In the drive unit of a rotary table, this part clamps the inner ring of a crossed roller bearing onto the output hub. Distances run backward from the hub's rear face.

- Hub: a flat face from 66 to 79.98 mm diameter, with twelve M3 threads, 8 mm deep, on 74 mm.
- Bearing: the inner ring has an 80 mm bore and stands 0.06 mm proud of the hub. The clamp must close that. The outer ring, from 99.5 mm diameter, stands still and must not be touched.
- Around: a fixed bore of 92 mm, starting at 1.06 mm.
- Behind: fixed screw heads on a 75 mm circle, at 3.56 mm.
- Through the middle passes the gear's thin cup, 62.3 mm across, which flexes by a few tenths of a millimetre.
- Load: up to 1.8 kN on the bearing in the heaviest cut, in reversing directions.
- Runs in grease.
- Two units per table: 600 a year.

There are 3.56 mm between the hub and the fixed screw heads that this ring sweeps past. It is 3 mm thick. The screws dish it until its bore meets the hub, but its outer part stays on the bearing, 0.06 mm further back, which leaves 0.5 mm. Its screws are countersunk for the same reason: even a low M3 button head, 1.65 mm high, would strike.

The outside diameter is 90 mm. That covers 5 mm of the bearing's inner ring, stays well inside the outer ring and clears the fixed bore by 1 mm. The 66 mm bore matches the hub and leaves 1.85 mm round the flexing cup.

Twelve M3 screws at about 2 kN each pull with 24 kN. The ring acts as a lever between hub and bearing, so roughly half of that reaches the bearing, still several times the 1.8 kN of a heavy cut. The joint therefore stays closed when the force reverses.

C45 is stiff and strong enough for a clamp this thin. The ring is turned from bar: clamping face, rim and bore in one chucking, then parted off and faced to thickness.

CAD program (OpenSCAD, mm):

```openscad
// Lock ring. z = 0 is the clamping face, at the hub's rear face; backward is -z.

$fn = 96;

clear_3 = 3.4;
head_3 = 6.8;  // countersink for M3
track_d = 90;
hub_room = 66;

// the lock ring clamps the bearing's inner ring on the hub
lock_t = 3;
lock_pcd = 74;
lock_screws = 12;
lock_chamfer = 0.3;

eps = 0.01;

// The half section of the ring, chamfered at its four corners.
module section() {
    ri = hub_room / 2;
    ro = track_d / 2;
    c = lock_chamfer;
    polygon([
        [ri, -c], [ri, -lock_t + c],
        [ri + c, -lock_t], [ro - c, -lock_t],
        [ro, -lock_t + c], [ro, -c],
        [ro - c, 0], [ri + c, 0]
    ]);
}

// A through hole with a 90 degree countersink, open at z = 0 and going up.
module countersunk_hole() {
    translate([0, 0, -eps])
        cylinder(d = clear_3, h = lock_t + 2 * eps);
    translate([0, 0, -eps])
        cylinder(r1 = head_3 / 2 + eps, r2 = 0, h = head_3 / 2 + eps);
}

difference() {
    rotate_extrude($fn = 360) section();
    for (i = [0 : lock_screws - 1])
        rotate([0, 0, i * 360 / lock_screws])
            translate([lock_pcd / 2, 0, -lock_t])
                countersunk_hole();
}
```
